On the left end of a laboratory robot, a computer's sockets show through a 160 x 76 mm opening in a flat acrylic pane; this part frames them from outside. The pane sits in a plastic ring, whose rim, 14 mm wide, runs along the pane's lower edge and stands 3.5 mm proud of it; below the rim the ring slopes back. The opening begins 7 mm above the rim. Two fields 76 mm high, level with the opening, must stay uncovered for present and later ports: one 240 mm long that starts at the opening's front edge, and one 72 mm long that ends 66 mm ahead of it. A snagged cable may tug at the frame with 50 N. The pane may not be drilled. 150 are needed a year, and they must match the painted ring.

The rim leaves only 7 mm of pane below the sockets, too little for a border that looks like the one above. So the frame runs over the rim: a rebate 3.8 mm deep clears its 3.5 mm by 0.3, and ends 0.5 mm above its edge. The lower border is then 33 mm high, against 37 mm at the top.

That step sets the thickness. From 8 mm plate, 4.2 mm remain over the rim, and a full-thickness strip 6.5 mm high still seats on the pane below the ports.

The frame is 525 x 146 mm with 16 mm corners and has two windows, 240 x 76 and 72 x 76 mm. It is bonded on roughly 39,000 mm², and the pane stays undrilled. A 50 N tug loads the adhesive most where a cable hooks behind the frame's lower edge, whose last 12 mm hang free below the rim. That is 30 mm below the middle of the 6.5 mm strip: 1,500 N mm, spread over the long window's 240 mm, pull at the strip's edge with 1,500 / (240 x 6.5² / 6) = 0.9 MPa. An elastic bonding adhesive with a strength of 2 MPa or more holds that; foam tape may not.

I have it routed from ABS plate and painted. 150 a year would not repay a mould, and the flat shape needs only cutter work.

The model, in CadQuery:

```python
"""Data bezel. Lies on the pane, with a rebate for the ring's rim.

x = 0 is the pane's outer face, with -x outward; y runs to the robot's back and z up from the floor.
The pane's opening begins at y = -100 and z = 905; the rim's upper edge is at z = 898.
"""

import cadquery as cq

CAP_WALL = 3.5
FRONT = -400
BACK = 400
BASE = 850
UPPER_RIM = 34
RIM = 14


def oblong(centre, wide, high, radius):
    return (
        cq.Workplane("YZ", origin=(-8, *centre))
        .rect(wide, high)
        .extrude(8)
        .edges("|X")
        .fillet(radius)
    )


UPPER_PORTS = [oblong((20, 943), 240, 76, 5), oblong((-202, 943), 72, 76, 5)]

rebate = (
    cq.Workplane("XY")
    .box(CAP_WALL + 0.3, BACK - FRONT, UPPER_RIM + RIM + 0.5, centered=False)
    .translate((-CAP_WALL - 0.3, FRONT, BASE))
)

bezel = oblong((-14, 945), 525, 146, 16).cut(rebate)
for opening in UPPER_PORTS:
    bezel = bezel.cut(opening)

result = bezel
```
